One arm of a tow-bar fork swings on an upright 6.35 mm bolt, and its tail is the lever by which a hand opens it. From the bolt, with the arm at rest, its socket (a 24 mm round, 48 mm long) has its middle 577 mm forward and 11 mm outward, its axis 3° out of square, so that it comes square when the arm has opened 3°; a 6 mm spring peg stands 329 mm forward and 15 mm outward, leaning 10° outward. The 19 mm handle runs parallel, its axis 32.3 mm inward, and its stowed crossbar comes to 106 mm behind the bolt. Squeezing the tail toward the handle must move the socket out by at least 120 mm against a spring of up to 57 N. The lug loads the socket with 1,030 N fore and aft. The arm swings between two plates 18.8 mm apart, with a 0.8 mm washer on each side. Outdoor use; 3,000 a year.

Moving the socket 120 mm takes about 12° of swing. A straight arm would meet the handle after about 6°, so the tail is bent away by 11° at the pivot. With a soft cap on its end it then has about 14°.

The tail ends 99 mm behind the bolt, which keeps it clear of the stowed crossbar. With the spring at 57 N the hand puts about 18 Nm into the tube at the bolt: 18,000 / 260 mm³ = 69 MPa. The bolt hole is upright, so it lies where this bending stress is least.

One S355 tube, 17 mm with a 1.5 mm wall, makes arm and lever, and fits between the plates with its washers. Both bends have a 600 mm radius. The 6.4 mm pivot hole is drilled after bending and reamed. The tip is saddled for the socket, with a 4 mm drain underneath. The 6.1 mm hole for the peg is 329 mm forward of the bolt.

The part in CadQuery (millimetres):

```python
"""Pivot arm.

The origin lies on the handle's axis, 26 mm behind the bolt and 32.3 mm inward of it.
x runs backward, y inward and z up; the arm's centre line lies in z = 0.
"""

from math import copysign, cos, radians, sin, sqrt, tan
import cadquery as cq

WALL = 1.5  # of the arm's tube
ARM_D, ARM_BEND_R, KNEE_X = 17, 600, -350
HEEL, PIVOT_SLANTS = cq.Vector(-62, -27.5), (4, 1.5)
LEVER_L, LEVER_SLANT = 136, 7
ARM_EAR = 9.5  # the saddle's ears end so far short of the socket's axis
DRAIN_D, DRAIN_X = 4, -584  # under the arm's low end, just clear of the socket's weld
SOCKET_D, SOCKET_L, SOCKET_X, SOCKET_Y = 24, 48, -602, 68.5  # x and y: the middle of the socket on the fork's other, fixed arm
WORKING_SWING, WORKING_GAP = 3, 94  # opened so far, the two arms' sockets are in line and so far apart
PIVOT_X = -26
PIVOT_HOLE = 6.4
SPRING_X = -355
PIVOT_LEAN = 10
HOOK_HOLE = 6.1


def reach(start, slant, x):
    """The point at x on a leg that runs forward from start, slanting toward +y."""
    return cq.Vector(x, start.y + (start.x - x) * tan(radians(slant)))


def heading(angle):
    return cq.Vector(cos(radians(angle)), sin(radians(angle)))


def bend(before, corner, after):
    """The centre of the arc that rounds a corner, and the arc's start, middle and end."""
    u, v = (before - corner).normalized(), (after - corner).normalized()
    half = u.getAngle(v) / 2
    centre = corner + (u + v).normalized() * (ARM_BEND_R / sin(half))
    middle = centre + (corner - centre).normalized() * ARM_BEND_R
    setback = ARM_BEND_R / tan(half)
    return centre, (corner + u * setback, middle, corner + v * setback)


def station(corner, centre, x):
    """Where the bend at a corner crosses x."""
    rise = sqrt(ARM_BEND_R**2 - (x - centre.x) ** 2)
    return cq.Vector(x, centre.y + copysign(rise, corner.y - centre.y))


PIVOT_KNEE = reach(HEEL, -PIVOT_SLANTS[0], KNEE_X)
LEVER_TIP = HEEL + heading(-LEVER_SLANT) * LEVER_L
HEEL_CENTRE, HEEL_ARC = bend(LEVER_TIP, HEEL, PIVOT_KNEE)
PIVOT = station(HEEL, HEEL_CENTRE, PIVOT_X)
FIXED_SOCKET = cq.Location((SOCKET_X, SOCKET_Y, 0)) * cq.Location((0, 0, 0), (1, 0, 0), 90)
PIVOT_SOCKET = (
    cq.Location(PIVOT)
    * cq.Location((0, 0, 0), (0, 0, 1), -WORKING_SWING)
    * cq.Location(PIVOT * -1)
    * cq.Location((0, -SOCKET_L - WORKING_GAP, 0))
    * FIXED_SOCKET
)
PIVOT_END = reach(PIVOT_KNEE, -PIVOT_SLANTS[1], PIVOT_SOCKET.toTuple()[0][0] + ARM_EAR)
KNEE_CENTRE, KNEE_ARC = bend(HEEL, PIVOT_KNEE, PIVOT_END)
PIVOT_LINE = (
    cq.Workplane("XY")
    .moveTo(LEVER_TIP.x, LEVER_TIP.y)
    .lineTo(HEEL_ARC[0].x, HEEL_ARC[0].y)
    .threePointArc(HEEL_ARC[1].toTuple()[:2], HEEL_ARC[2].toTuple()[:2])
    .lineTo(KNEE_ARC[0].x, KNEE_ARC[0].y)
    .threePointArc(KNEE_ARC[1].toTuple()[:2], KNEE_ARC[2].toTuple()[:2])
    .lineTo(PIVOT_END.x, PIVOT_END.y)
)
PIVOT_HOOK = cq.Location(station(PIVOT_KNEE, KNEE_CENTRE, SPRING_X)) * cq.Location(
    (0, 0, 0), (1, 0, 0), PIVOT_LEAN
)
DRAIN = reach(PIVOT_KNEE, -PIVOT_SLANTS[1], DRAIN_X)

# A bent tube with a saddle for its socket, holes for its spring peg (the hook) and its bolt, and a drain.
arm = (
    cq.Workplane(cq.Plane(origin=LEVER_TIP, xDir=(0, 0, 1), normal=HEEL - LEVER_TIP))
    .circle(ARM_D / 2)
    .circle(ARM_D / 2 - WALL)
    .sweep(PIVOT_LINE)
)
socket = cq.Workplane(cq.Plane(PIVOT_SOCKET)).circle(SOCKET_D / 2).extrude(SOCKET_L / 2, both=True)
hook_hole = cq.Workplane(cq.Plane(PIVOT_HOOK)).circle(HOOK_HOLE / 2).extrude(ARM_D)
drain = cq.Workplane("XY", origin=DRAIN.toTuple()).circle(DRAIN_D / 2).extrude(-ARM_D)
pivot_hole = cq.Workplane("XY", origin=PIVOT.toTuple()).circle(PIVOT_HOLE / 2).extrude(ARM_D, both=True)

result = arm.cut(socket).cut(hook_hole).cut(drain).cut(pivot_hole)
```
